A training glove lifts the index finger from behind. This part holds the fingertip from the palm's side, so that the finger follows when the glove opens.

Datum: the fingertip, in the plane of the edge of the sleeve that covers the finger's back.

- The sleeve's edge runs back from the tip in that plane, 10 mm from the centre line on one side and 13.5 mm on the other. It rounds off over the last 13 mm.
- The part joins this edge from the tip to 66 mm behind it.
- The finger reaches about 10.8, 7.9, 6.1 and 4.9 mm below the plane at 66, 48, 30 and 12 mm from the tip. It leans 0.5 mm toward the wider side for each mm of depth.
- Load: about 1 N from the finger. Skin contact, sweat, daily use.
- Finger sizes vary, so it must give.
- 30,000 a year.

The finger curves both along and across, and a flat piece would pucker at the tip. I draw stretch laminate, 1.5 mm thick, hot over a last, let it cool there and trim it. The cloth then has its double curve before sewing, and still gives for a thicker finger.

The shell is open at the back and along its whole rim. It is about 66 mm long inside. Measured from the rim, it is 10.8 mm deep at the mouth and just under 5 mm deep 12 mm from the tip, so it narrows with the finger.

The rim is flat, because the sleeve's edge lies in one plane. It laps that edge by 1 mm, which gives the overlock stitch two layers to bind. The lap leaves the pocket 1 mm shallower than the finger, so the cloth stretches a little and lies close. The section leans sideways by half its depth, as the finger does. At 1 N, spread over a seam along both sides, strength doesn't set the thickness.

CAD program (CadQuery, mm):

```python
"""Index pocket, drawn palm side up.

The fingertip is at y = 0, the mouth at y = -66 and the wider side at -x.
The rim is at z = 0, which lies 1 mm from the brief's plane, toward the finger's back.
The curve follows the air bellows that lifts the finger: ribbed sections with plain necks between them."""

import math
import cadquery as cq

PITCH, NECK_L = 20, 7.2
SECTION = PITCH - NECK_L
ROOT_BEND = 9
BENDS = (ROOT_BEND, 20, 7, 8, 8, 7, 7)  # degrees by which each ribbed section is bent on the relaxed hand
LEVER = 13  # from the bellows' axis down to the cloth
LAMINATE = 1.5
HALVES = (10, 13.5)
EDGES = ((1, 8), (2.5, 8), (5, 8), (6, 7))
SEAM = (6, 3)
THICK = (17, 16, 14, 10.5)
TIP_L = 13
SWAY = 0.5
FULLNESS = 3  # the power by which a section falls away from its crown

# How far along a digit its pocket begins, its crown starts to fall, and its tip lies
MOUTH = len(EDGES) * PITCH
LAST = len(BENDS) * PITCH
TIP = LAST + TIP_L


def frame(y, z, tilt=0):
    """A frame in the digit's middle plane, tilted about x."""
    return cq.Location((0, y, z), (1, 0, 0), tilt)


def point(place, x=0, y=0, z=0):
    return cq.Vector(*(place * cq.Location((x, y, z))).toTuple()[0])


def along(neck, bend, s):
    """The frame s mm into the ribbed section that follows this neck."""
    radius = SECTION / math.radians(bend)
    return neck * frame(NECK_L / 2, -radius, -bend * s / SECTION) * frame(0, radius)


# The frames of the bellows' necks, from the knuckle to the fingertip
necks = [cq.Location()]
for bend in BENDS:
    necks.append(along(necks[-1], bend, SECTION) * frame(NECK_L / 2, 0))


def spine(s):
    """The frame on the inside of a sleeve's crown, s mm along its bellows."""
    k = min(max(int(s // PITCH), 0), len(BENDS) - 1)
    rest = s - k * PITCH - NECK_L / 2
    bent = min(max(rest, 0), SECTION)
    return along(necks[k], BENDS[k], bent) * frame(rest - bent, -LEVER - LAMINATE)


def line_frame(a, b):
    """A frame at b in a digit's middle plane, whose y comes from a."""
    return frame(b.y, b.z, math.degrees(math.atan2(b.z - a.z, b.y - a.y)))


# At the tip, in the plane of the pocket's seam
seam_frame = line_frame(point(spine(MOUTH), z=-SEAM[0]), point(spine(TIP), z=-SEAM[1]))


def seam_depth(s):
    crown = seam_frame.inverse * spine(s)
    height = point(crown).z
    return height / (point(crown, z=1).z - height)


def eased(values, place):
    """A smooth curve through values that stand one apart."""
    k = min(max(math.floor(place), 0), len(values) - 2)
    ends = [2 * values[0] - values[1], *values, 2 * values[-1] - values[-2]]
    (a, b, c, d), u = ends[k:k + 4], place - k
    return b + u * (c - a + u * (2 * a - 5 * b + 4 * c - d + u * (3 * (b - c) + d - a))) / 2


def sleeve_section(s):
    """The frame of a sleeve's crown, and how far its two edges drop."""
    if s < MOUTH:
        rows = [*EDGES, *([seam_depth(at)] * 2 for at in (MOUTH, MOUTH + PITCH))]
        drops = [eased(side, s / PITCH) for side in zip(*rows)]
    else:
        drops = [seam_depth(min(s, TIP))] * 2
    fall = SEAM[1] * (max(s - LAST, 0) / TIP_L) ** 2
    return spine(s) * frame(0, -fall), drops


def on_sleeve(s, u):
    """A point of a sleeve's inside; u runs from -1 at its left edge to 1 at its right."""
    crown, drops = sleeve_section(s)
    return point(crown, u * HALVES[u > 0], 0, -drops[u > 0] * abs(u) ** FULLNESS)


def on_pocket(s, u):
    """A point of a pocket's inside, in its own frame: the sleeve's section over again, on the palm's side of the seam."""
    x, y, z = point(seam_frame.inverse, *on_sleeve(s, u).toTuple()).toTuple()
    z *= eased(THICK, (min(s, LAST) - MOUTH) / PITCH) / seam_depth(min(s, LAST)) - 1
    return cq.Vector(-x - SWAY * z, y, z)


def last_face():
    """The face of a digit's last, which runs past the cloth's edges all round."""
    stations = [*range(MOUTH - 5, LAST, 5), *(LAST + k * (TIP - LAST) / 4 for k in range(6))]
    sections = []
    for s in stations:
        row = [on_pocket(s, k / 6) for k in range(-8, 9)]
        edge = cq.Edge.makeSpline(row, parameters=[float(k) for k in range(len(row))])
        sections.append(cq.Wire.assembleEdges([edge]))
    return cq.Workplane(obj=cq.Solid.makeLoft(sections)).faces("%BSPLINE").val()


face = last_face()
cloth = face.thicken(math.copysign(LAMINATE, face.normalAt().z))  # toward the palm
cloth = cq.Solid.makeSolid(cloth.Shells()[0])

mouth_y = on_pocket(MOUTH, 0).y
bounds = cq.Workplane("XY", origin=(-PITCH, mouth_y, 0)).box(2 * PITCH, PITCH - mouth_y, PITCH, centered=False)

result = cq.Workplane(obj=cloth).intersect(bounds)
```
